The aluminium posts of our mobile whiteboard are open at the top, and we need a neat end for them. The post measures 18 x 58 mm with 4 mm corner radii. Taking the centre of its end as datum, there are two plain bores of 6.8 mm at 21.5 mm either way along the long side. They run deep, and each is open over 60 degrees of its circumference, towards the centre.

The part carries no load, but people will pick at it and brush it with their hands, so it must stay put and have no sharp edge. It is fitted by hand on the line without tools or glue. Quantity: 3,000 a year. The post is white, and the part should match.

A white ABS moulding gives the colour and the grip in one piece. The plate copies the post's 18 x 58 mm outline and is 2 mm thick, with 2 degrees of draft on its edge and a 0.8 mm round on top for the hands.

Two pins, 12 mm long, go into the bores. They taper from 6.5 mm at the plate to 6.1 mm, so they enter freely. The grip comes from four small ribs on each pin, which measure 7.1 mm across in a 6.8 mm bore and so crush by 0.15 mm a side. Crushed ribs tolerate variation in the bore better than a full press fit would. They sit at 45 degrees, clear of the bore's open mouth, and taper at the tip to start by hand.

The pins are hollow, 4.1 mm across at the plate and 4.5 mm at the tip, which leaves walls of 1.2 and 0.8 mm between the ribs. Above about 60% of the plate's 2 mm, or 1.2 mm, sink marks are likely on the visible face. A hollow of 3.2 mm at the plate would leave 1.65 mm there, which is over 80%. The ribs add 0.3 mm to the wall, but each over a width of only 1 mm.

CAD program (CadQuery, mm):

```python
"""Upright cap."""

import cadquery as cq

M8_CORE = 6.8
POST_W, POST_R = 18, 4
POST_D = 58
PORT_Y = 21.5
CAP_T, CAP_PIN_D, CAP_PIN_L, CAP_RIB, CAP_CRUSH = 2, 6.5, 12, 1, 0.15  # the ribs measure 7.1 across, in ports of 6.8

cap = (
    cq.Workplane("XY")
    .placeSketch(cq.Sketch().rect(POST_W, POST_D).vertices().fillet(POST_R))
    .extrude(CAP_T, taper=2)
    .faces(">Z")
    .edges()
    .fillet(0.8)
)

# hollow pins with crush ribs, pressed into the screw ports; their wall is 1.2 at the plate, against sink marks
pin = (
    cq.Workplane("XZ")
    .polyline([
        (2.05, 0),
        (CAP_PIN_D / 2, 0),
        (CAP_PIN_D / 2 - 0.2, -CAP_PIN_L),
        (2.25, -CAP_PIN_L),
    ])
    .close()
    .revolve(360, (0, 0), (0, 1))
)
rib = (
    cq.Workplane("XZ")
    .polyline([
        (0, 0),
        (CAP_RIB / 2, 0),
        (CAP_RIB / 2, 3 - CAP_PIN_L),
        (0.1, 1 - CAP_PIN_L),
        (0, 1 - CAP_PIN_L),
    ])
    .close()
    .revolve(360, (0, 0), (0, 1))
)
ribs = (
    cq.Workplane("XY")
    .polarArray((M8_CORE - CAP_RIB) / 2 + CAP_CRUSH, 45, 360, 4)
    .eachpoint(lambda loc: rib.val().moved(loc))
)
pin = pin.union(ribs)

result = cap.union(pin.translate((0, -PORT_Y, 0))).union(pin.translate((0, PORT_Y, 0)))
```
